- Keeps battery leads and fingers off a roller chain that runs beside a robot's battery. It travels with the battery, which is lifted in and out from below.
- Datum: top of the battery's carrying tubes, on the centre line, midway along the battery. Sizes in mm.
- Threads for M6 in the tubes: 170 out, 150 ahead and 150 behind.
- The battery's side is 130 out. Its leads, 9 thick, rise 170 out. On the other side of the robot a cable, 5 thick, runs down 179 out.
- The chain's inner side is 197 out. A fixed rail's underside is 180 up.
- Room along the battery: from 230 ahead to 260 behind.
- Two battery plugs, 60 and 100 ahead and 40 up, must be reached by hand from below with the guard in place.
- Chain, rail and threads are the same on the other side of the robot, turned end for end. 100 a year.

Nothing leans on this guard but a stray cable, so 1.5 mm S235 will do, lasered, bent twice and powder coated.

The upright wall stands 184 mm out. The leads' outer side is at 174.5, which leaves 9 mm inside. On the other side of the robot the thin cable reaches 181.5 and leaves only 1.75 mm, so the wall can't move inward. A cable that hangs free strays further than that, and the lip can catch it as the battery is lifted in: it must be tied to the cables nearer the battery. At the top a lip turns outward to 194: it stiffens the edge and still passes the chain with 3 mm when the battery drops. The top is at 177 mm, just under the rail.

The guard is 470 mm long, from 225 ahead to 245 behind. Because the other side is turned end for end, one piece serves both.

The foot turns inward under two M6 screws. Between them a notch of 240 mm takes away the foot and the wall's lowest 12 mm, so that a hand can come up to the plugs.

The part in OpenSCAD (millimetres):

```openscad
// Chain guard. It stands on the battery's carrying tubes and passes the chain on its way down. A hand reaches the battery's plugs through the notch in its foot.

$fn = 96;
eps = 0.5;

CLEAR_6 = 6.6;
SIDES = [1, -1];  // behind, ahead
FLOOR_Z = 110;
TUBE = 40;
FLOOR_TUBE_H = 20;
TRAY_Z = FLOOR_Z + FLOOR_TUBE_H;
STRAP_Y = 150;
GUARD_SCREW_X = 170;
GUARD_X = 184;
GUARD_T = 1.5;
GUARD_YS = [-225, 245];
GUARD_TOP = 306;
GUARD_LIP = 10;
GUARD_NOTCH = [240, 12];

function arc(centre, r, from, to, steps = $fn / 4) =
    [for (i = [0:steps]) let (a = from + (to - from) * i / steps) centre + r * [cos(a), sin(a)]];

// The section of the bent sheet; each bend's inside radius is one thickness.
module folded() {
    start = GUARD_SCREW_X - 11;
    end = GUARD_X + GUARD_LIP;
    top = GUARD_TOP - TRAY_Z + GUARD_T / 2;
    inside = GUARD_T;
    outside = 2 * GUARD_T;
    foot_bend = [GUARD_X + GUARD_T / 2 - outside, outside];
    lip_bend = [GUARD_X - GUARD_T / 2 + outside, top - outside];

    polygon(concat(
        [[start, 0]],
        arc(foot_bend, outside, -90, 0),
        arc(lip_bend, inside, 180, 90),
        [[end, top - GUARD_T], [end, top]],
        arc(lip_bend, outside, 90, 180),
        arc(foot_bend, inside, 0, -90),
        [[start, GUARD_T]]
    ));
}

difference() {
    translate([0, GUARD_YS[1], 0])
        rotate([90, 0, 0])
            linear_extrude(GUARD_YS[1] - GUARD_YS[0])
                folded();

    translate([GUARD_SCREW_X - TUBE / 2, -GUARD_NOTCH[0] / 2, -eps])
        cube([TUBE, GUARD_NOTCH[0], GUARD_NOTCH[1] + eps]);

    for (s = SIDES)
        translate([GUARD_SCREW_X, s * STRAP_Y, -eps])
            cylinder(d = CLEAR_6, h = GUARD_T + 2 * eps);
}
```
